- Fills the tip of a drone's square arm tube and gives threads to what is fixed there. Datum: motor axis and the tube's centre line; x outward, mm.
- Tube: 15 square outside, 11 inside, open end at x = 29.5. The end must be closed against rain.
- Above the tube, a motor mount with M3 screws at x = -28 and 25.5.
- Below, on the motor axis, a leg: M5 stud 7 long, with a 10 mm shoulder that passes through a hole in the tube and bears on this part.
- Three 1.8 mm motor wires come in through the top at x = -7, 8 mm hole, and run inboard about 2 below the centre line.
- Loads: 22 N thrust upward; on landing 82 N up the leg, or 30 N sideways at the foot, 164 below the shoulder.
- It flies, so grams count. 600 a year.

The leg asks for depth, while the wires ask for room. So the block has its full 10.7 mm height only from x = -8 to 6, around the M5 thread. Elsewhere it is a 5 mm bar against the tube's top, and the wires run under it.

The sideways landing puts 4.9 N m on the shoulder. The worst case is a foot pushed inboard: on that side the wire slot and the shoulder's 0.4 mm chamfer end the seat 4.1 mm from the axis. That is about 1.2 kN on the stud, which the full-depth thread in 6061 aluminium takes.

A 7.5 mm wide slot lets the wires down through the bar. It leaves 1 mm of metal beside the M5 thread, the thinnest place. A second slot outboard only saves weight.

The part is milled and bonded in, with 0.15 mm a side for glue and 0.8 mm chamfers to lead it in. A 1.5 mm flange, 15 mm square, caps the tube. Round reliefs behind it let the cutter run out, so the tube's end seats flat.

The part in OpenSCAD (millimetres):

```openscad
// Arm insert.
// Bonded into the arm's tip: it takes the mount's screws and the leg, and its flange caps the tube.

$fn = 96;
eps = 0.01;

ARM_W = 15;
ARM_WALL = 2;  // keeps the arm's first bending mode, about 85 Hz, above the 67 Hz of the hovering rotors
ARM_OVER = 29.5;
MOUNT_SCREW_X = [-28, 25.5];
INSERT_W = ARM_W - 2 * ARM_WALL - 0.3;
INSERT_IN = -33;
INSERT_CAP_T = 1.5;
INSERT_RELIEF_R = 2.6;
INSERT_LEAD = 0.8;
INSERT_SLOT_W = 7.5;
INSERT_SLOTS_X = [[-19, -7.25], [9, 17.5]];  // wire way and lightening slot
INSERT_BAR_T = 5;
INSERT_BOSS_X = [-8, 6];  // full height only at the leg
PLUG_M = 5;

INSERT_STEPS_X = [[INSERT_IN - eps, INSERT_BOSS_X[0]], [INSERT_BOSS_X[1], ARM_OVER + 2 * eps]];
half = INSERT_W / 2;

module block(x, y, z) {
    translate([x[0], y[0], z[0]])
        cube([x[1] - x[0], y[1] - y[0], z[1] - z[0]]);
}

module hole(d) {
    cylinder(d = d, h = ARM_W + 2 * eps, center = true);
}

module plan() {
    difference() {
        // runs eps into the cap
        polygon([
            [INSERT_IN + INSERT_LEAD, -half],
            [ARM_OVER + eps, -half],
            [ARM_OVER + eps, half],
            [INSERT_IN + INSERT_LEAD, half],
            [INSERT_IN, half - INSERT_LEAD],
            [INSERT_IN, -half + INSERT_LEAD]
        ]);
        for (y = [-half, half])
            translate([ARM_OVER - INSERT_RELIEF_R, y])
                circle(INSERT_RELIEF_R);
        for (slot = INSERT_SLOTS_X)
            hull()
                for (x = slot)
                    translate([x, 0])
                        circle(d = INSERT_SLOT_W);
    }
}

module arm_insert() {
    difference() {
        union() {
            difference() {
                translate([0, 0, -half])
                    linear_extrude(INSERT_W)
                        plan();
                for (x = INSERT_STEPS_X)
                    block(x, [-half - eps, half + eps], [-half - eps, half - INSERT_BAR_T]);
            }
            block([ARM_OVER, ARM_OVER + INSERT_CAP_T], [-ARM_W / 2, ARM_W / 2], [-ARM_W / 2, ARM_W / 2]);
        }
        hole(PLUG_M);
        for (x = MOUNT_SCREW_X)
            translate([x, 0, 0])
                hole(3);
    }
}

arm_insert();
```
